A ball screw nut pushes up a lifting frame, and this piece passes the thrust between them. The frame tilts by up to 7 mrad in any direction under an off-centre load, and the nut must not feel it. From the screw's axis: the nut has a 125 mm flange below and a 90 mm body that rises through this piece; four 10 mm shoulder screws stand on a 108 mm circle, at 45° to the carrier's length. The frame's flat underside, of aluminium 6061-T6, lies above, between two walls 130 mm apart. Thrust reaches 18 kN in lifting, and 30 kN, where the drive is limited, if the frame runs against its upper stops. Every millimetre of height raises the whole vehicle. It is greased, indoors, and 200 are needed a year.

To pass thrust but no tilt, the plate rocks on two lands below and on two more above, set across the first pair. Each land is 12 mm wide and 1 mm high at its crest, so the plate can lean about 1/63 = 16 mrad before an edge touches, against 7 asked.

On flat lands, the thrust would move to an edge when the plate leans, 6 mm off the middle. In a diagonal tilt it would do so on both pairs, which puts it 8.5 mm off, and the nut would feel up to 18,000 × 0.0085 = 153 N m. So all four lands are crowned across their width to a radius of 200 mm, which lowers their edges by 0.09 mm. A tilt of 7 mrad then moves the thrust by 1.4 mm and leaves 25 N m, to be cleared with the nut's maker. At 30 kN the crown presses on the aluminium with about 290 MPa at its peak; in such a line contact 6061-T6 yields from about 460.

It is 126 mm square, 2 mm clear of each wall. The 92 mm bore lets the nut's body float, and the screws pass through 11 mm holes. That leaves only 17 mm of metal beside the bore, and the ring bends between the crossed lands. At 30 mm thick I estimate about 120 MPa there at 18 kN and 200 at 30 kN, still to be tested. The lower lands press on the flange with about 410 MPa at the peak at 30 kN; in such a line contact even a steel of 355 MPa yield strength holds to about 590.

So I use 42CrMo4, milled all over, with no flame-cut skin where it bends, and blackened.

The model, in build123d:

```python
"""Gimbal plate. Two crowned lands below rock on the nut's flange, two across them carry the lifting frame: the nut takes thrust, and no tilt."""

import math
from build123d import *

HIGH = (Align.CENTER, Align.CENTER, Align.MAX)


def ring(count, circle, start=0.0):
    """Points on a bolt circle."""
    turns = [math.radians(start + 360 * k / count) for k in range(count)]
    return [(circle / 2 * math.cos(a), circle / 2 * math.sin(a)) for a in turns]


NUT_D = 90
NUT_SCREWS = ring(4, 108, 45)
NUT_WAY_D = NUT_D + 2  # the nut floats in the gimbal plate and in the lifting frame
GIMBAL, GIMBAL_T, GIMBAL_R, GIMBAL_LAND = 126, 30, 20, (12, 1, 200)  # the lands: width, height, radius of the crown; 120 MPa in the bore at 18 kN
SHOULDER_SCREW = (10, 50, 8, 13, 16, 7)  # ISO 7379: shoulder, its length, thread, its length, head, its height


def face_at(z, up=1):
    """Places on a level face that looks up or down."""
    return lambda x, y: Location((x, y, z), (0 if up > 0 else 180, 0, 0))


def holes(points, d, z=0.0, depth=None, up=1):
    """Holes from the face at z, right through unless they have a depth."""
    with Locations(*[face_at(z, up)(*p) for p in points]):
        if depth:
            Cylinder(d / 2, depth, align=HIGH, mode=Mode.SUBTRACT)
        else:
            Hole(d / 2)


def gimbal_outline():
    with BuildSketch() as outline:
        RectangleRounded(GIMBAL, GIMBAL, GIMBAL_R)
    return outline.sketch


def land_section():
    """Across a lower land: its crest lies on z = 0, and its root stands in the plate."""
    width, height, crown = GIMBAL_LAND
    with BuildSketch(Plane.XZ) as section:
        with Locations((0, crown)):
            Circle(crown)
        Rectangle(width, 4 * height, mode=Mode.INTERSECT)
    return section.sketch


height = GIMBAL_LAND[1]
with BuildPart() as plate:
    extrude(Pos(0, 0, height) * gimbal_outline(), GIMBAL_T - 2 * height, dir=(0, 0, 1))
    for place in (Location(), Pos(0, 0, GIMBAL_T) * Rot(180, 0, 90)):  # below, and across on top
        extrude(place * land_section(), GIMBAL / 2, both=True)
    holes([(0, 0)], NUT_WAY_D)
    holes(NUT_SCREWS, SHOULDER_SCREW[0] + 1)

result = plate.part
```
